- Fixed housing of a robot joint's gear: 87 N·m rated, 150 N·m peak. Four per robot, 40 a year.
- Datum: z = 0 at the seam between two links, + toward the output.
- Crossed roller bearing, 80 mm outside, z −8 to 5. A flat ring, 96 mm outside with twelve M3 holes on 88 mm, clamps its outer race.
- Gear ring, 85 mm outside, face at z −31.5. Sixteen M3×20 screws of class 12.9 on 73 mm pass through it, 10 mm thick, into the motor housing.
- The gear's cup, 63.2 mm across, turns inside up to z −9.5.
- Link shells: 45° ribs centred at z −18, tips 3.8 mm wide at radius 49.1; key blocks 88.1 mm apart.
- One joint of the four has a flange instead: bore 101.1 mm, face at z −25, six M3 holes on 93 mm, the first at 30°, and 3 mm dowels on the same circle at 135° and 300°. Angles run about +z from the x axis, on which the key blocks lie. Screw heads of 5.5 mm must pass the housing behind it.

Bearing and gear must run true to each other, so the housing is turned from 6061-T6, then drilled from both ends.

The bearing's seat is 12.8 mm deep for a 13 mm race. The race stands 0.2 mm proud, and the clamp ring presses on it rather than on the housing. At the other end a 2.5 mm lip centres the gear ring.

The sixteen screws hold by friction: 16 × 3 kN × 0.15 × 36.5 mm = 263 N·m, above the 150 N·m peak. Their heads sink into 6.2 mm counterbores, which leave 0.8 mm of wall toward the cup's 65.2 mm bore.

A 101 mm collar carries the 45° groove for the ribs and two flats 88 mm apart. Its rear face has six M3 threads and two dowel holes, so one housing suits both mountings. Behind the collar the body is 86.8 mm across, and the flange's screw heads pass it with 0.35 mm to spare.

The part in build123d (millimetres):

```python
"""Large gear housing."""

import math
from collections import namedtuple
from types import SimpleNamespace
from build123d import *

UP = (Align.CENTER, Align.CENTER, Align.MIN)
CUT = Mode.SUBTRACT
PITCH = {2: 0.4, 3: 0.5, 4: 0.7, 5: 0.8, 6: 1, 8: 1.25, 10: 1.5, 12: 1.75}
CLEAR = {2: 2.4, 3: 3.4, 4: 4.5, 5: 5.5, 6: 6.6, 8: 9, 10: 11, 12: 13.5}
Drilling = namedtuple("Drilling", "kind d depth at way pitch")


def holes(kind, d, depth, spots, plane=Plane.XY, pitch=None):
    """Holes that go into `plane`: through, flat (-bottomed), reamed, sunk (for a countersunk head), tapped or tapped through."""
    return [Drilling(kind, d, depth, plane.from_local_coords((x, y, 0)), -plane.z_dir, pitch or PITCH.get(d)) for x, y in spots]


def drilled(drillings):
    """What these holes take away. A blind thread is drilled three pitches deeper."""
    solids = []
    for hole in drillings:
        outline = [(hole.d / 2, 0), (hole.d / 2, hole.depth), (0, hole.depth)]
        if hole.kind in ("tapped", "reamed"):
            core, floor = ((hole.d - hole.pitch) / 2, hole.depth + 3 * hole.pitch) if hole.kind == "tapped" else (hole.d / 2 - 0.1, hole.depth + 1)
            outline[2:] = [(core, hole.depth), (core, floor), (0, floor + core * math.tan(math.radians(20)))]
        if hole.kind == "sunk":
            outline = [(hole.d / 2, 0), (0, hole.d / 2)]
        face = Face(Wire.make_polygon([(r, 0, z) for r, z in [(0, 0), *outline]]))
        solids.append(Plane(hole.at, z_dir=hole.way).location * Solid.revolve(face, 360, Axis.Z))
    return solids


def level(z, facing=1):
    """The plane at that height, facing up or down."""
    return Plane((0, 0, z), x_dir=(1, 0, 0), z_dir=(0, 0, facing))


def circle_of(radius, count, start=0):
    return [(radius * math.cos(a), radius * math.sin(a)) for a in (math.radians(start + 360 * k / count) for k in range(count))]


def on_tail(along, across, way):
    return tuple(Vector(along, across).rotate(Axis.Z, way))[:2]


def chamfered(*points):
    """An outline (radius, z); a third number is the chamfer on that corner."""
    out = []
    for k, point in enumerate(points):
        here = Vector(point[:2])
        for other in (points[k - 1], points[(k + 1) % len(points)]) if point[2:] else ():
            out.append(tuple(here + (Vector(other[:2]) - here).normalized() * point[2])[:2])
        out += [] if point[2:] else [point]
    return out


def turned(outline, drillings=()):
    with BuildPart() as piece:
        with BuildSketch(Plane.XZ):
            Polygon(*outline, align=None)
        revolve(axis=Axis.Z)
        for hole in drilled(drillings):
            add(hole, mode=CUT)
    return piece.part


BIG, SLIM = 55, 45  # radii of the large and the small joints
GROOVE_DEPTH = 1.8
GROOVE_ROOT = 3
PILOT_PLAY = 0.02
RING_SCREWS = 6
DOWEL = 3
DOWEL_LENGTH = 8
DOWEL_ANGLES = (60, 225)


def gripped(skin, near, far):
    """Sizes of the rings in a link of that radius; they lie between near and far from the seam."""
    return dict(skin=skin, near=near, far=far, groove=(near + far) / 2, ring=skin - 4.5, flat=skin - 11, closing=skin - 6, ring_bolts=skin - 8.5)


LARGE = SimpleNamespace(
    name="Large", **gripped(BIG, 11, 25), roller_bore=25, roller_outside=40, roller_width=13, roller_d=4.9, nose=48, clamp_bolts=44, clamp_screws=12, shim=31,
    gear_size=25, cup=31.6, cup_length=22, cup_boss=20, cup_boss_width=5, cup_bolts=15, cup_screw=5, cup_screws=8, spline=42.5, spline_width=10,
    spline_bolts=36.5, spline_screws=16, cam_seat=9.5, tube=6, stator=35, stack=18, winding=5, air_gap=25.5, rotor_bore=20, star_gap=1, lead_radius=29,
    cup_screw_length=40, nut_ring=7, pilot_wall=0.9, slip_spring=(0.5, 290), rated=87, peak=150, speed=150)
SMALL = SimpleNamespace(
    name="Small", **gripped(SLIM, 9, 21), roller_bore=20, roller_outside=32.5, roller_width=10, roller_d=4, nose=39.5, clamp_bolts=36, clamp_screws=6, shim=25,
    gear_size=17, cup=21.5, cup_length=17, cup_boss=13.6, cup_boss_width=4, cup_bolts=9.5, cup_screw=3, cup_screws=8, spline=30, spline_width=6.5,
    spline_bolts=27, spline_screws=6, cam_seat=7.5, tube=5, stator=25, stack=8, winding=4, air_gap=17.5, rotor_bore=13, star_gap=3, lead_radius=26.5,
    cup_screw_length=35, nut_ring=5, pilot_wall=1.2, slip_spring=(0.3, 65), rated=12, peak=36, speed=180)


def ring_spots(s):
    return circle_of(s.ring_bolts, RING_SCREWS, 30)


def dowel_spots(s):
    return [on_tail(s.ring_bolts, 0, angle) for angle in DOWEL_ANGLES]


def dowel_seats(s, face):
    """The dowels are pressed into these holes of a ring, to half their length."""
    return holes("reamed", DOWEL, DOWEL_LENGTH / 2, dowel_spots(s), face)


SENSOR_WEB = 6
CLAMP_GAP = 0.2  # the outer ring of the roller bearing stands this proud, so that the clamp ring bears on it
PILOT_LIP = 2.5
BALL_WIDTH = 7
RETAINER = 1.15
RETAINER_PLAY = 0.05
BEARING_BOSS_HEIGHT = 2.5
PLATE_THICKNESS = 6
PLATE_SPIGOT = 1.5
ROTOR_OVERHANG = 2
STAR_THICKNESS = 1.5
SLIP_WASHER = 0.5
SLIP_SPRING = 1.2
CIRCLIP = 1.2
CIRCLIP_LAND = 1.5
ENCODER_RING = 1
ENCODER_GAP = 1.3
ENCODER_CUP = 1.7
ENCODER_HUB = 5
ENCODER_HUB_LIP = 0.8
BOARD_THICKNESS = 1.6
STANDOFF = 5
SPLINE_GRIP = 14.5
SPLINE_COUNTERBORE = 6.2
for s in (LARGE, SMALL):
    s.roller_top = s.near - 6
    s.roller_low = s.roller_top - s.roller_width
    s.hub_radius, s.hub_top, s.hub_low = s.roller_bore + 3.5, s.roller_top - 2, s.roller_low - 3
    s.cup_face = s.hub_low + 1.5
    s.spline_top = s.cup_face - s.cup_length
    s.motor_face = s.spline_top - s.spline_width
    s.front_bearing = s.motor_face - 1.5 - BALL_WIDTH
    s.retainer_low, s.boss_face = s.front_bearing - RETAINER_PLAY - RETAINER, s.front_bearing - BEARING_BOSS_HEIGHT
    s.stack_top = s.front_bearing - 1 - s.winding
    s.stack_low = s.stack_top - s.stack
    s.star_top = s.stack_low - ROTOR_OVERHANG - s.star_gap
    s.slip_spring_top = s.star_top - STAR_THICKNESS - SLIP_WASHER
    s.circlip_low = s.slip_spring_top - SLIP_SPRING - CIRCLIP
    s.plate_face = s.circlip_low - CIRCLIP_LAND
    s.motor_end, s.plate_back = s.plate_face - PLATE_SPIGOT, s.plate_face - PLATE_THICKNESS
    s.board = s.plate_back - STANDOFF
    s.shaft_end, s.hub_face = s.plate_back - 0.5 - ENCODER_CUP, s.board - BOARD_THICKNESS - ENCODER_GAP - ENCODER_RING
    s.tube_end, s.web = s.hub_face - ENCODER_HUB + ENCODER_HUB_LIP, s.near + SENSOR_WEB
    s.motor_radius, s.recess = s.stator + 6, s.flat - 3.5
    s.winding_room = s.stator - 1
    s.nose_top, s.shaft_top = s.roller_top - CLAMP_GAP, s.spline_top - 0.5
    s.clamp_spots, s.cup_spots = circle_of(s.clamp_bolts, s.clamp_screws), circle_of(s.cup_bolts, s.cup_screws)
    s.spline_spots, s.plate_spots = circle_of(s.spline_bolts, s.spline_screws), circle_of(s.stator + 3, 3, 30)


def grooved(s, z):
    """The ring's groove, from top to bottom."""
    mouth, root = GROOVE_ROOT / 2 + GROOVE_DEPTH, s.ring - GROOVE_DEPTH
    return [(s.ring, z + mouth), (root, z + GROOVE_ROOT / 2), (root, z - GROOVE_ROOT / 2), (s.ring, z - mouth)]


def with_flats(body, s, low, high, windows=None):
    with BuildPart() as piece:
        add(body)
        with Locations(*[(side * (s.flat + 5), 0, low) for side in (-1, 1)]):
            Box(10, 2 * s.ring, high - low, align=UP, mode=CUT)
        if windows:
            extrude(Plane.XY.offset(low) * windows, high - low, mode=CUT)
    return piece.part


def gear_housing_outline(s):
    seat_radius, shoulder, body, end = s.roller_outside + 0.005, s.roller_outside - 4, s.spline + s.pilot_wall, s.spline_top - PILOT_LIP
    return chamfered((seat_radius, s.nose_top, 0.5), (s.nose, s.nose_top, 0.5), (s.nose, -s.near), (s.ring, -s.near, 0.5), *grooved(s, -s.groove), (s.ring, -s.far, 0.5),
                     (body, -s.far), (body, end), (s.spline + PILOT_PLAY, end, 0.3), (s.spline + PILOT_PLAY, s.spline_top), (s.cup + 1, s.spline_top), (s.cup + 1, s.roller_low - 4),
                     (shoulder, s.roller_low - 4), (shoulder, s.roller_low), (seat_radius, s.roller_low))


def gear_housing_holes(s):
    head = s.motor_face + SPLINE_GRIP
    return (holes("tapped", 3, 6, s.clamp_spots, level(s.nose_top)) + holes("flat", SPLINE_COUNTERBORE, s.roller_low - head, s.spline_spots, level(s.roller_low))
            + holes("through", CLEAR[3], head - s.spline_top, s.spline_spots, level(head)) + holes("tapped", 3, 6, ring_spots(s), level(-s.far, -1))
            + dowel_seats(s, level(-s.far, -1)))


s = LARGE

result = with_flats(turned(gear_housing_outline(s), gear_housing_holes(s)), s, -s.far, 0.5 - s.near)
```
